The robot's wrist hinges on two stub shafts, one from each side. Each has an 88 mm flange, screwed to a machined ear 88.5 mm across by four M5 on a 64 mm circle, and a 32 mm spigot in the ear's bore. The shaft's inner shoulder pushes on a ball bearing, so the distance between flange and ear sets the bearings' end play.

With castings as they come, that distance has to lie anywhere from 0.2 to 0.8 mm, 0.5 as drawn. We need something to set it at assembly, without machining. The spigots carry the load; your part is only clamped. Scale and damp get at its edge. Two per robot, 800 a year.

The fitter measures the gap and picks a thickness, so the part is a flat shim cut from strip of different gauges between 0.2 and 0.8 mm. The drawn one is 0.5.

It is a closed ring that covers nearly the whole flange, so the flange cannot tip when the screws are tightened. The bore is 33 mm, clear of the 32 mm spigot by half a millimetre all round. The outside is 87 mm, which keeps the thin edge just inside the 88 mm flange. Four 5.5 mm holes on the 64 mm circle let the M5 screws pass and keep the ring in place.

Rust would lift the flange and alter the end play, so it is stainless steel 304 and needs no coating, which would add to the thickness. Laser cutting makes every gauge from one drawing without a tool.

The part in CadQuery (millimetres):

```python
"""Wrist shim."""

import cadquery as cq

CLEARANCE = {3: 3.4, 4: 4.5, 5: 5.5, 6: 6.6, 8: 9, 10: 11, 12: 13.5}

TRUNNION_FLANGE, TRUNNION_D = (88, 8), 32
SHIM_T = 0.5  # picked from 0.2 to 0.8 to set the end play of the wrist's bearings

result = (
    cq.Workplane("XY")
    .circle((TRUNNION_FLANGE[0] - 1) / 2)
    .circle((TRUNNION_D + 1) / 2)
    .extrude(SHIM_T)
    .faces(">Z")
    .workplane(origin=(0, 0, 0))
    .polarArray(64 / 2, 0, 360, 4)
    .hole(CLEARANCE[5])
)
```
